- Joins a strain wave gear's cup to an output flange, carries both in a bearing, and stops grease between them.
- Datum: the cup's end face; plus is toward the motor.
- Cup: 39.98 mm boss; a flexing floor outside it at +2.6; 62 mm outside wall. Six M5 screws on 30 mm, first at 50°, run through to the flange.
- Bearing: inner ring 70 mm bore, from -0.5 to +4.5; touch its end only inside 73 mm. A housing shoulder starts at +5.7.
- Flange: face at -2.3, with a 3.1 mm hole for a 3 mm dowel on 58 mm at 320°. It presses the bearing's inner ring toward the motor through a loose spacer that sits round the hub: 70.1 mm bore, 73 mm outside, 1.84 mm thick. Each spacer is faced to suit its bearing and hub, so that it stands 0.04 mm proud of the hub's face and springs the flange.
- A 22.6 mm collar stands up to 1.15 mm out of the flange's face and should centre there.
- Torque 50 N m; tilt 24 N m. It may warm by 40 K.
- 20 a year.

The bearing surrounds the end of the gear's cup, so the hub becomes a shallow dish: a web between cup and flange, and a thin wall inside the bearing. It is turned from 7075 bar, with journal, collar and flange face in one chucking.

The journal is 69.97 mm. Aluminium grows more than the steel ring: 70 × 11 × 10⁻⁶ × 40 = 0.03 mm, which takes up the play when warm. A 73 mm collar, 0.8 mm thick, holds the ring's end and stays 0.4 mm off the housing.

Inside, a 40 mm pilot 1.5 mm deep centres the boss. The floor around it stays 1.1 mm below the flexing part, and the 65 mm bore clears the cup by 1.5 mm. On the other face, a 22.66 mm recess, 1.35 mm deep, centres the collar. The 0.95 mm web left there is blind and keeps the grease in. The dowel is pressed into a 2.98 mm hole.

The part in build123d (millimetres):

```python
"""Output hub. Carries the flexspline and the flange in the crossed roller bearing, and closes the gear's grease room"""

import math
from build123d import *

LEAD_IN = 0.3
PRESS = 0.02  # interference of a pin or bush
M5_CLEAR = 5.5
GEAR_T = 7
GEAR_L = 17
CUP_BOSS_D = 40
OUTPUT_PCD = 30
OUTPUT_SCREWS = 6
OUTPUT_ANGLE = 50
ROLLER_BORE = 70
ROLLER_W = 5
ROLLER_INNER_LAND = 73
ROLLER_PLAY = 0.03  # on the aluminium hub, which takes it up as it warms by 40 K
CAP_LIP = 0.9
SHOULDER_DEPTH = 12
SHOULDER_T = 5.5
HUB_BORE, HUB_COLLAR_T, HUB_PILOT_L, HUB_RECESS = 65, 0.8, 1.5, 1.35
HUB_DOWEL_D = 3
HUB_DOWEL_PCD = 58
HUB_DOWEL_ANGLE = 320
FELT_GAP = 0.9
JOURNAL_COLLAR_D = 22.6
JOURNAL_PILOT_PLAY = 0.06  # the collar also centres the flange on the output hub
GEAR_Z = -SHOULDER_DEPTH + GEAR_T
ROLLER_Z = -SHOULDER_DEPTH - SHOULDER_T - ROLLER_W
CAP_Z = ROLLER_Z - CAP_LIP
HUB_Z = GEAR_Z - GEAR_L
FLANGE_Z = CAP_Z - FELT_GAP
HUB_WEB = HUB_Z - FLANGE_Z
HUB_COLLAR = ROLLER_Z + ROLLER_W - HUB_Z


def polar(radius, angle):
    return (radius * math.cos(math.radians(angle)), radius * math.sin(math.radians(angle)))


def spread(count, first=0):
    return tuple(first + k * 360 / count for k in range(count))


def circle_of(pcd, angles, z=0):
    return [(*polar(pcd / 2, angle), z) for angle in angles]


def rims(part, *rings):
    """The circular edges about the axis, each given as (diameter, z)."""
    return [e for e in part.edges().filter_by(GeomType.CIRCLE)
            if any(abs(e.radius - d / 2) < 0.001 and (e.arc_center - Vector(0, 0, z)).length < 0.001 for d, z in rings)]


def turned(*profile):
    """A half section through (diameter, z) points, to be revolved about z."""
    with BuildSketch(Plane.XZ) as section:
        Polygon(*[(d / 2, z) for d, z in profile], align=None)
    return section.sketch


journal, top, recess = ROLLER_BORE - ROLLER_PLAY, HUB_COLLAR + HUB_COLLAR_T, JOURNAL_COLLAR_D + JOURNAL_PILOT_PLAY
with BuildPart() as hub:
    revolve(turned((0, 0), (CUP_BOSS_D, 0), (CUP_BOSS_D, HUB_PILOT_L), (HUB_BORE, HUB_PILOT_L), (HUB_BORE, top), (ROLLER_INNER_LAND, top), (ROLLER_INNER_LAND, HUB_COLLAR),
                   (journal, HUB_COLLAR), (journal, -HUB_WEB), (recess, -HUB_WEB), (recess, HUB_RECESS - HUB_WEB), (0, HUB_RECESS - HUB_WEB)), Axis.Z)
    chamfer(rims(hub, (CUP_BOSS_D, HUB_PILOT_L), (journal, -HUB_WEB), (recess, -HUB_WEB)), LEAD_IN)
    with Locations(*circle_of(OUTPUT_PCD, spread(OUTPUT_SCREWS, OUTPUT_ANGLE))):
        Hole(M5_CLEAR / 2)
    with Locations(polar(HUB_DOWEL_PCD / 2, HUB_DOWEL_ANGLE)):
        Hole((HUB_DOWEL_D - PRESS) / 2)

result = hub.part
```
